- One of two parallel beams that carry the tank of a spraying drone between its front and rear corner blocks.
- Datum: the beam's centre; x along it, z up.
- The beam is to be 419 mm long; its ends then stay about 4 mm clear of the blocks. From each block a tenon 14.5 mm thick and 59.5 mm high enters the beam by 34 mm; M5 screws come from the outer side at x = ±189.5, z = ±24.
- Screws to receive, with no access inside:
  - top, M4, for the decks: x = ±130 and ±165
  - underside, M4: x = ±14 (tank latch), ±70 (cable duct), and −140 and −165 on one beam, +140 and +165 on the other (pump tray)
  - outer side, M5, for an arm rest: x = ±16, z = 0
- Load: a rotor lifts 280 N beyond each end, 721 mm from the centre along x. The tank rests on top.
- Wet, outdoor use. Demand is 800 a year.

If all the weight hung at the centre, the beam would carry 280 N × 0.72 m = 202 N·m. A closed section suits that, and also takes the tenons. I use 6061-T6 box of 20 × 65 mm with a 2.5 mm wall, sawn to 419 mm. Its 15 × 60 mm inside leaves the tenons 0.5 mm for glue. Beside a hole in the lower wall the section modulus is about 5.1 cm³, so the stress is 40 MPa.

Nobody can hold a nut inside, so the M4 and M5 places get seats for blind rivet nuts. Each is recessed by the nut's head, which then lies flush under the decks.

The holes are symmetrical about the centre. One drilling jig therefore serves both beams, and either beam fits either side. The pump tray uses only one end, and the seats left empty in the underside let water out.

CAD program (CadQuery, mm):

```python
"""Side beam."""

import cadquery as cq

SIDES = (-1, 1)
CLEAR = {2: 2.4, 3: 3.4, 4: 4.5, 5: 5.5, 6: 6.6}  # clearance holes, ISO 273
MOTOR_X = 652
MOTOR_Y = 721.5
BEAM_W, BEAM_H, BEAM_WALL = 20, 65, 2.5
BEAM_X = 180
BEAM_Y = BEAM_X + MOTOR_Y - MOTOR_X
TENON_FROM = 40
TENON_SCREW_AT, TENON_SCREW_Z = 60, 24
CLIP_SCREWS = 16
DECK_SCREWS = [(s * BEAM_X, -y) for s in SIDES for y in (130, 165)] + [(s * 90, -BEAM_Y) for s in SIDES]
TRAY_SCREWS = [(s * BEAM_X, y) for s in SIDES for y in (-140, -165)]
RIVET_NUTS = {4: (6, 6.9, 0.5, 8.7, 4.5), 5: (7, 7.9, 0.6, 9.9, 5.5)}  # hole, head, its height, length as set, thread
DUCT_SCREW_Y = 70
LATCH_SCREW = (16, 14)


def beam_holes(length):
    """Holes in a beam's outer wall for the tenon screws: along, height."""
    return [(s * (length / 2 + TENON_FROM - TENON_SCREW_AT), t * TENON_SCREW_Z) for s in SIDES for t in SIDES]


def nut_seats(body, plane, points, thread):
    """Seats for rivet nuts, sunk into the wall under a plane."""
    hole, head, sink = RIVET_NUTS[thread][:3]
    return (
        body.copyWorkplane(cq.Workplane(plane))
        .pushPoints(points)
        .cboreHole(hole, head + 0.1, sink, depth=2 * BEAM_WALL)
    )


SIDE_BEAM_L = 2 * (BEAM_Y - TENON_FROM)

OUTER = cq.Plane(origin=(0, -BEAM_W / 2, 0), xDir=(1, 0, 0), normal=(0, -1, 0))
TOP = cq.Plane(origin=(0, 0, BEAM_H / 2), xDir=(1, 0, 0), normal=(0, 0, 1))
BOTTOM = cq.Plane(origin=(0, 0, -BEAM_H / 2), xDir=(1, 0, 0), normal=(0, 0, -1))

CLIP_NUTS = [(s * CLIP_SCREWS, 0) for s in SIDES]
DECK_NUTS = [(s * y, 0) for x, y in DECK_SCREWS if x == BEAM_X for s in SIDES]
BOTTOM_NUTS = [*[(s * y, 0) for x, y in TRAY_SCREWS if x == BEAM_X for s in SIDES],
               *[(s * y, 0) for y in (LATCH_SCREW[1], DUCT_SCREW_Y) for s in SIDES]]  # seats that stay empty drain the beam

beam = (
    cq.Workplane("XY")
    .box(SIDE_BEAM_L, BEAM_W, BEAM_H)
    .edges("|X")
    .fillet(BEAM_WALL)
    .cut(cq.Workplane("XY").box(SIDE_BEAM_L, BEAM_W - 2 * BEAM_WALL, BEAM_H - 2 * BEAM_WALL))
)
beam = (
    beam.copyWorkplane(cq.Workplane(OUTER))
    .pushPoints(beam_holes(SIDE_BEAM_L))
    .hole(CLEAR[5], depth=2 * BEAM_WALL)
)
beam = nut_seats(beam, OUTER, CLIP_NUTS, 5)
beam = nut_seats(beam, TOP, DECK_NUTS, 4)
beam = nut_seats(beam, BOTTOM, BOTTOM_NUTS, 4)

result = beam
```
